Please design the housing-side half of a split outer ring for a crossed roller bearing in a robot joint. z = 0 is the plane of the roller centres, and the output is up.

The rollers, 5 mm in diameter and 4.8 mm long, stand alternately at 45° either way on a 62 mm circle, with 0.004 mm of preload. The worst one presses with 950 N. The inner ring's lands are 61 mm across.

Below, the ring sits on an 85 mm wide barrel at z = -7.5, centred by a 69.99 mm spigot 2.5 mm high. Above, the other half meets it at z = 2.5, with a 72.99 mm step that reaches down to z = 0.4. A 71 x 1 O-ring lies under that step.

Sixteen M3 screws pass through on 79 mm. Midway between every second pair, eight M2 x 10 socket screws come from below and need at least 2 mm of thread above z = 2.5. Their heads must not touch the barrel. Yearly need: 3,000.

A roller track under 950 N needs a hard surface, and this half has no threads. It can therefore be 100Cr6 hardened right through: turned from tube, drilled while soft, then hardened. Track, centring step and joint face are ground in one holding, because their errors add up on a preload of only 0.004 mm.

The track is one 45° cone. It stops 0.4 mm below the rollers' plane; with the other half's 0.4 mm this leaves a 0.8 mm gap. The gap relieves the track's root and squeezes the 1 mm O-ring by 20%. The 63 mm bore clears the inner ring's lands by 1 mm all round.

The step is bored to 73 mm, with a 0.6 mm lead. A 70 mm recess, 3 mm deep, fits over the barrel's spigot without bottoming. Counterbores of 4.3 x 2.3 mm sink the M2 heads and leave 2.3 mm of their thread above the joint.

CAD program (CadQuery, mm):

```python
"""Lower outer ring."""

import math
import cadquery as cq

LEAD = 0.5  # lead-in chamfer of registers and bores
BREAK = 0.3  # broken edge
ROOT_R = 0.5  # inside corners of the hardened rings
BARREL_D = 85
REGISTER_D = 70
RING_SCREW_PCD, RING_SCREWS = 79, 16
RING_SCREW_HOLE = 3.4
ROLLER_PCD = 62
ROLLER_D = 5
PRELOAD = 0.004  # on each roller
TRACK = (ROLLER_D - PRELOAD) / math.sqrt(2)  # from a roller's centre to the root of each 90 degree track
RING_GAP = 0.5  # from the pitch circle to the land of each ring
LOWER_RING_DROP = 7.5  # down to its seat on the barrel
LOWER_RECESS_DEPTH = 3
SPLIT_D, SPLIT_H, SPLIT_LEAD = 73, 2.5, 0.6  # step that centres the upper half in the lower one
SPLIT_GAP = 0.4  # each half stops short of the track's root, which leaves the outer relief
CLOSING_SCREWS = 8
CLOSING_SCREW_HOLE = 2.4
CLOSING_ANGLE = 180 / RING_SCREWS
CLOSING_SINK_D, CLOSING_SINK_DEPTH = 4.3, 2.3


def outer_track(z):
    """Diameter of the outer ring's track at this distance from the rollers' plane."""
    return ROLLER_PCD + 2 * (TRACK - abs(z))


bore, recess_z = ROLLER_PCD + 2 * RING_GAP, LOWER_RECESS_DEPTH - LOWER_RING_DROP
ring = (
    cq.Workplane("XZ")
    .moveTo(REGISTER_D / 2 + LEAD, -LOWER_RING_DROP)
    .lineTo(BARREL_D / 2 - BREAK, -LOWER_RING_DROP)
    .lineTo(BARREL_D / 2, -LOWER_RING_DROP + BREAK)
    .lineTo(BARREL_D / 2, SPLIT_H)
    .lineTo(SPLIT_D / 2 + SPLIT_LEAD, SPLIT_H)
    .lineTo(SPLIT_D / 2, SPLIT_H - SPLIT_LEAD)
    .lineTo(SPLIT_D / 2, -SPLIT_GAP + ROOT_R)
    .tangentArcPoint((-ROOT_R, -ROOT_R))
    .lineTo(outer_track(SPLIT_GAP) / 2, -SPLIT_GAP)
    .lineTo(bore / 2, RING_GAP - TRACK)
    .lineTo(bore / 2, recess_z + BREAK)
    .lineTo(bore / 2 + BREAK, recess_z)
    .lineTo(REGISTER_D / 2 - ROOT_R, recess_z)
    .tangentArcPoint((ROOT_R, -ROOT_R))
    .lineTo(REGISTER_D / 2, -LOWER_RING_DROP + LEAD)
    .close()
    .revolve(360, (0, 0), (0, 1))
)

top = cq.Workplane("XY", origin=(0, 0, SPLIT_H))
seat = cq.Workplane("XY", origin=(0, 0, -LOWER_RING_DROP))
ring = (
    ring.copyWorkplane(top)
    .polarArray(RING_SCREW_PCD / 2, 0, 360, RING_SCREWS)
    .hole(RING_SCREW_HOLE)
    .copyWorkplane(top)
    .polarArray(RING_SCREW_PCD / 2, CLOSING_ANGLE, 360, CLOSING_SCREWS)
    .hole(CLOSING_SCREW_HOLE)
    .copyWorkplane(seat)
    .polarArray(RING_SCREW_PCD / 2, CLOSING_ANGLE, 360, CLOSING_SCREWS)
    .circle(CLOSING_SINK_D / 2)
    .cutBlind(CLOSING_SINK_DEPTH)
)

result = ring
```
